- Slow output shaft of a worm drive in a therapy machine; it turns back and forth at up to 350°/min for hours.
- Datum: mid-plane of the worm wheel's teeth; plus is towards the output.
- Bearings, 17 mm bore and 10 mm wide: from −16 to −6 and from +14 to +24.
- Wheel: bronze, 22 mm bore from −5.5 to +9.5, with two opposite keyways for 6 x 6 x 14 keys.
- Round the shaft on the wheel's hub lies a 4 mm stop plate with a 25.2 mm hole.
- Output: an 8 mm lever with a 12 mm square hole, from +27 to +35, held by an M6 screw on the axis.
- Angle sensor: 4 mm D-shaped bore, from −20.5 to −18.4.
- Peak load: 45 N·m of torque with 45 N·m of bending at the lever, or 65 N·m of bending alone.
- 600 a year.

The lever's square decides the material. With an M6 hole up its middle it sees about 160 MPa of bending and 130 MPa of torsion, some 280 MPa combined. Annealed 304 yields near 215 MPa, so I turn the shaft from 420 stainless bar bought hardened and tempered; no heat treatment follows to distort the seats.

The wheel sits on 22.03 mm, a press fit, against a 24.9 mm collar. The collar also passes through the stop plate and shoulders the front bearing. Two keyways share the torque: 45 N·m gives 2.05 kN per key, or about 100 MPa on the bronze. One key would double that.

The front bearing is pressed on 17.01 mm; the rear one has to slide, with 0.15 mm to the next shoulder so the bearings aren't jammed together. The bearing's bore may be as small as 16.992 mm and would then bind by 0.008 mm on a 17.00 mm seat. So the seat is 16.985 mm, held between 16.98 and 16.99 mm, which leaves 0.002 to 0.020 mm of clearance.

The square is 7.7 mm long in the 8 mm lever, so the screw clamps the lever. A 4 mm tail with a milled flat turns the sensor.

CAD program (CadQuery, mm):

```python
"""Output shaft."""

import cadquery as cq

THREADS = {2: (0.4, 1.6, 2.4), 3: (0.5, 2.5, 3.4), 4: (0.7, 3.3, 4.5), 5: (0.8, 4.2, 5.5), 6: (1, 5, 6.6), 8: (1.25, 6.8, 9), 10: (1.5, 8.5, 11)}
PLAY = 0.05  # off a shaft that turns or slides in its bore
PRESS = 0.01
BEARING_SLIDE = 0.015  # off the rear bearing's bore, which slides on its seat: held to 0.01 to 0.02
WHEEL_BORE = 22
WHEEL_PRESS = 0.03
WHEEL_FLOAT = 0.15
WHEEL_HUB_TO = 9.5
SHAFT_COLLAR_D = 25
OUT_BEARING = (17, 35, 10)
FRONT_BEARING_Z = 14
REAR_BEARING_Z = -16
CHAMBER_Z = -13
PLATE_T = 4.5
SQUARE, SQUARE_Z, SQUARE_L = 12, 27, 8  # output square
KEY = (14, 6)
KEY_Z = 2.2
KEY_DEPTH = 3.5
KEY_ANGLES = (0, 180)
SENSOR_SPACER = 3
POT_SHAFT = 4
SENSOR_Z = CHAMBER_Z - PLATE_T - SENSOR_SPACER


def tapped(body, size, depth):
    """A blind thread, with two pitches of core hole below it."""
    pitch, core, _ = THREADS[size]
    return body.cboreHole(core, size, depth, depth + 2 * pitch)


def profile(*corners):
    """Half section of a turned piece: (radius, z), or (radius, z, chamfer)."""
    spots, points = [cq.Vector(*c[:2]) for c in corners], []
    for k, corner in enumerate(corners):
        beside = spots[k - 1], spots[(k + 1) % len(spots)]
        points += [spots[k] + (b - spots[k]).normalized() * corner[2] for b in beside] if len(corner) > 2 else [spots[k]]
    return cq.Workplane("XZ").polyline(points).close()


r, tight, end = (OUT_BEARING[0] - BEARING_SLIDE) / 2, (OUT_BEARING[0] + PRESS) / 2, SQUARE_Z + SQUARE_L - 0.3
tail, shoulder = SENSOR_Z - 0.5, REAR_BEARING_Z + OUT_BEARING[2] + WHEEL_FLOAT
seat, collar = (WHEEL_BORE + WHEEL_PRESS) / 2, SHAFT_COLLAR_D / 2

shaft = profile(
    (0, tail), (POT_SHAFT / 2, tail, 0.3), (POT_SHAFT / 2, REAR_BEARING_Z), (r, REAR_BEARING_Z, 0.5), (r, shoulder), (seat, shoulder, 0.5), (seat, WHEEL_HUB_TO),
    (collar - PLAY, WHEEL_HUB_TO), (collar - PLAY, FRONT_BEARING_Z, 1.3), (tight, FRONT_BEARING_Z), (tight, end, 0.7), (0, end),
).revolve(360, (0, 0, 0), (0, 1, 0))

around_square = (
    cq.Workplane("XY", origin=(0, 0, SQUARE_Z))
    .circle(2 * r)
    .rect(SQUARE - 0.03, SQUARE - 0.03)
    .extrude(SQUARE_L)
)
shaft = shaft.cut(around_square)

key = (
    cq.Workplane("YZ", origin=(WHEEL_BORE / 2 - KEY_DEPTH, 0, KEY_Z))
    .slot2D(*KEY, angle=90)
    .extrude(KEY[1])
)
for angle in KEY_ANGLES:
    shaft = shaft.cut(key.rotate((0, 0, 0), (0, 0, 1), angle))

flat = cq.Workplane("XY", origin=(POT_SHAFT / 2 - 0.5, -r, tail)).box(
    POT_SHAFT / 2 + 0.5, 2 * r, REAR_BEARING_Z - 1 - tail, centered=False
)
shaft = shaft.cut(flat)

shaft = tapped(shaft.faces(">Z").workplane(origin=(0, 0, end)), 6, 14)

result = shaft
```
